This ring is the fixed half of an air bearing that floats a rotor at 200 rpm under 264 N of payload and 78 N sideways, the latter 26 mm above the ring's underside, on clean dry air at 5 bar. Measured from that underside, it stands in a 99 mm housing bore on a ledge that begins at 85.8 mm diameter; five M2.5 screws come up through the ledge on a 92.5 mm circle, starting at 18°, and the air enters through the housing wall at 9 mm height. A 61.987 mm aluminium shaft runs in it, between a table face (to 98 mm diameter) and a disk face (to 84.4 mm) that stand 17.014 mm apart, and the disk has vent holes at 32.45 mm radius; 150 rings are needed a year. The jets are bought in press-in bodies, 2 mm across and 2 mm long, of which the leading 0.5 mm is a pilot, 1.8 mm across on those for the thrust faces and 1.87 mm on those for the journal; the latter have a nose ahead of it besides, 1.16 mm across and 1 mm long.

Three film faces have to be true to each other within a micrometre, so they all sit on one piece of 6061. It is turned from tube, drilled, ground, hard anodised, ground again and lapped. A length of 17 mm leaves 14 µm for the two thrust films, and a 62 mm bore leaves 6.5 µm round the shaft.

The upper land, 70 to 98 mm, has 3,690 mm² and carries the payload at 264 / 3,690 = 0.07 N/mm², or 0.7 bar. The lower one only preloads and is smaller.

Ten radial feeds in each of two rows start in a rim channel between two O-ring grooves. Each leads to a seat for a journal jet and branches to one for a thrust jet. The housing closes them, so no plugs are needed. Flat seat floors set the pockets in front of the jets: 0.02 mm deep in the thrust faces, where the jets are 2 mm long, and 0.03 mm in the bore, where each jet's nose fills the 1.2 mm hole through the floor. The screw threads lie midway between feeds, and five 1.2 mm vents drain the upper corner.

The model, in build123d:

```python
"""Bearing ring."""

import math
from collections import namedtuple
from build123d import *

Thread = namedtuple("Thread", "d pitch core clear")
M2_5 = Thread(2.5, 0.45, 2.05, 2.9)
Tapped = namedtuple("Tapped", "thread tap_depth drill_depth mouth")
POINT = math.tan(math.radians(31))  # height of a 118 degree drill point over its radius
EDGE = 0.3  # broken edges and lead-ins
LEAD_IN = 0.5  # on spigots
SEAT_D = 99
JOURNAL_D, RING_H = 62, 17
RING_D = SEAT_D - 0.04  # it slides in on its two O-rings
Land = namedtuple("Land", "inner outer feeds")  # diameters; the orifices stand on the last
UPPER_LAND, LOWER_LAND, RELIEF_DEPTH = Land(70, 98, 84), Land(66.5, 84.4, 75.5), 0.5
RING_SCREWS, RING_SCREW_CIRCLE, RING_SCREW_ANGLE = 5, 92.5, 18  # from below through the ledge, between the feeds
RING_TAP = Tapped(M2_5, 5.4, 6.8, 2.8)
GROOVE_W, GROOVE_D, GROOVE_FROM_FACE = 2, SEAT_D - 2.3, 2.4  # 23% squeeze, ISO 3601-2
CHANNEL_W, CHANNEL_D = 8.6, 97
FEEDS, FEED_D, FEED_END_R, FEED_FROM_FACE = 10, 2.5, 35.5, 5.7
FEED_ROWS = (FEED_FROM_FACE, RING_H - FEED_FROM_FACE)
ORIFICE_SEAT_D = 2
ORIFICE_L = 2
FOOT_D, FOOT_L = ORIFICE_SEAT_D - 0.1, 0.5  # the end of each seat, where the reamer doesn't go
THROAT_D = 1.2  # the hole through the floor of each seat
NOSE_L = 1  # of the journal's orifices; it fills the throat
THRUST_POCKET, JOURNAL_POCKET = 0.02, 0.03  # the seats' floors set these; pockets much deeper would hammer
THRUST_SEAT_DEPTH, JOURNAL_SEAT_R = ORIFICE_L + THRUST_POCKET, JOURNAL_D / 2 + JOURNAL_POCKET + NOSE_L
VENT_D, VENT_R = 1.2, 32.45
RING_VENTS = RING_SCREWS


def ring_of(radius, count, angle=0):
    """Places evenly spaced on a circle."""
    turns = [math.radians(angle + 360 * k / count) for k in range(count)]
    return [(radius * math.cos(t), radius * math.sin(t)) for t in turns]


def half_section(points):
    """The sketch of a round piece, from (radius, z) points."""
    with BuildSketch(Plane.XZ) as section:
        with BuildLine():
            Polyline(*points, close=True)
        make_face()
    return section.sketch


def hole_form(*steps):
    """The room of a hole that goes down from z = 0, from (diameter, depth) steps."""
    points = [(0, 0), *((d / 2, -depth) for d, depth in steps)]
    if steps[-1][0]:
        points.append((0, -steps[-1][1]))
    with BuildPart() as form:
        revolve(half_section(points), Axis.Z)
    return form.part


def tapped(tap, flat=False):
    d, core = tap.thread.d, tap.thread.core
    mouth = [(tap.mouth, 0), (d, (tap.mouth - d) / 2)] if tap.mouth > d else [(d, 0)]
    point = [] if flat else [(0, tap.drill_depth + POINT * core / 2)]
    return hole_form(*mouth, (d, tap.tap_depth), (core, tap.tap_depth), (core, tap.drill_depth), *point)


def from_below(places, z):
    return Locations(*[Location((x, y, z), (180, 0, 0)) for x, y in places])


def feed_planes(radius, z):
    """One plane at each feed, with its z pointing outward."""
    return [Plane((x, y, z), (0, 0, 1), (x, y, 0)) for x, y in ring_of(radius, FEEDS)]


def orifice_seat(floor, end):
    """The steps of a seat from where its reamer stops: foot, flat floor and throat."""
    return (ORIFICE_SEAT_D, floor - FOOT_L), (FOOT_D, floor - FOOT_L), (FOOT_D, floor), (THROAT_D, floor), (THROAT_D, end)


bore, rim = JOURNAL_D / 2, RING_D / 2
near, far, channel = GROOVE_FROM_FACE - GROOVE_W / 2, GROOVE_FROM_FACE + GROOVE_W / 2, (RING_H - CHANNEL_W) / 2
lower, upper = ([(bore, RELIEF_DEPTH + EDGE), (bore + EDGE, RELIEF_DEPTH), (land.inner / 2, RELIEF_DEPTH), (land.inner / 2, 0), (rim - edge, 0), (rim, edge),
                 (rim, near), (GROOVE_D / 2, near), (GROOVE_D / 2, far), (rim, far), (rim, channel), (CHANNEL_D / 2, channel)]
                for land, edge in ((LOWER_LAND, LEAD_IN), (UPPER_LAND, EDGE)))
with BuildPart() as ring:
    revolve(half_section(lower + [(r, RING_H - z) for r, z in reversed(upper)]), Axis.Z)
    # radial feeds; a journal orifice goes down each from outside, and stops on the floor of its seat
    feed = rim - FEED_END_R
    step = POINT * (FEED_D - ORIFICE_SEAT_D) / 2
    with Locations(*[plane for z in FEED_ROWS for plane in feed_planes(rim, z)]):
        add(hole_form((FEED_D, 0), (FEED_D, feed), (ORIFICE_SEAT_D, feed + step), *orifice_seat(rim - JOURNAL_SEAT_R, rim - bore + 1)), mode=Mode.SUBTRACT)
    # seats of the thrust orifices, each with its branch from a feed
    seat = hole_form((ORIFICE_SEAT_D, 0), *orifice_seat(THRUST_SEAT_DEPTH, FEED_FROM_FACE))
    with Locations(*[(x, y, RING_H) for x, y in ring_of(UPPER_LAND.feeds / 2, FEEDS)]):
        add(seat, mode=Mode.SUBTRACT)
    with from_below(ring_of(LOWER_LAND.feeds / 2, FEEDS), 0):
        add(seat, mode=Mode.SUBTRACT)
    # vents from the corner between the upper film and the journal film
    with PolarLocations(VENT_R, RING_VENTS, RING_SCREW_ANGLE):
        Hole(VENT_D / 2)
    with from_below(ring_of(RING_SCREW_CIRCLE / 2, RING_SCREWS, RING_SCREW_ANGLE), 0):
        add(tapped(RING_TAP), mode=Mode.SUBTRACT)

result = ring.part
```
